A small tray on a drone's tail opens downward and needs a bottom. That bottom also carries a satellite receiver on its inner face and a control antenna below.

Datum: the centre of the tray's opening, which is 32.4 mm wide (x) and 38.4 long (y, aft). Two bosses with M2 threads end 1.6 mm inside the rim, at (13, 16) and (−13, −8). Two blocks in the tray's front corners, 7.3 mm wide and 5 long, end at the same depth. The receiver is 17 x 24 mm, centred at (0, 2), and weighs 4 g. The antenna is a rod 5 mm across and 60 long, of 3 g, hanging at (−12.4, 14.5). Its spigot, 3.6 across and 4.6 long, points up, and its lead goes on into the tray. The tray is 13.7 mm deep over most of its length.

It must not screen either radio. Outdoor use, −10 to 45 °C; 2,000 a year.

Both radios need a non-metal part, and it sits outdoors, so it is moulded in ASA. A flat plate of 32 x 38 mm leaves 0.2 mm all round in the opening. At 1.6 mm thick it rests on the two bosses and the two blocks and ends flush with the tray's rim. Two M2 screws through 2.3 mm holes on opposite sides hold it.

The antenna's spigot is 4.6 mm long, far more than the plate's thickness. A boss 6.6 mm across therefore rises 3 mm on the inside and gives a 3.8 mm hole the full length to glue in. That supports the 60 mm rod when grass catches it. The boss stands clear of the receiver, which is stuck to the flat middle. Everything projects one way, so the lid leaves a simple two-part mould without slides.

The part in CadQuery (millimetres):

```python
"""Seat lid. Carries the satellite receiver and the control link's antenna.

The seat is the tray; the centre of its opening lies at (0, 158, 22).
"""

import cadquery as cq

WALL, DRAFT = 1.6, 1  # of the mouldings; the draft in degrees
M2_CLEAR = 2.3
BODY_REAR = 137
SEAT_W = 36
SEAT_END = 179
SEAT_BOTTOM = 22
SEAT_WALL, SEAT_LID_SCREWS = 1.8, [(13, 174), (-13, 150)]  # a lid closes the seat from below
DIPOLE = (-12.4, 172.5)
DIPOLE_SPIGOT = (3.6, 4.6)

SEAT_FLOOR = SEAT_BOTTOM + WALL

half, (spigot, length) = SEAT_W / 2 - SEAT_WALL - 0.2, DIPOLE_SPIGOT
front, rear = BODY_REAR + SEAT_WALL + 0.2, SEAT_END - SEAT_WALL - 0.2

plate = (
    cq.Workplane("XY", origin=(0, 0, SEAT_BOTTOM))
    .moveTo(0, (front + rear) / 2)
    .rect(2 * half, rear - front)
    .extrude(WALL)
    .edges("|Z")
    .fillet(1)
)
socket = (
    cq.Workplane("XY", origin=(*DIPOLE, SEAT_FLOOR))
    .circle((spigot + 3) / 2)
    .extrude(SEAT_BOTTOM + length - SEAT_FLOOR, taper=DRAFT)
)
lid = (
    plate.union(socket)
    .copyWorkplane(cq.Workplane("XY", origin=(0, 0, SEAT_BOTTOM + length)))
    .pushPoints([DIPOLE])
    .hole(spigot + 0.2)
    .copyWorkplane(cq.Workplane("XY", origin=(0, 0, SEAT_BOTTOM + length)))
    .pushPoints(SEAT_LID_SCREWS)
    .hole(M2_CLEAR)
)

result = lid
```
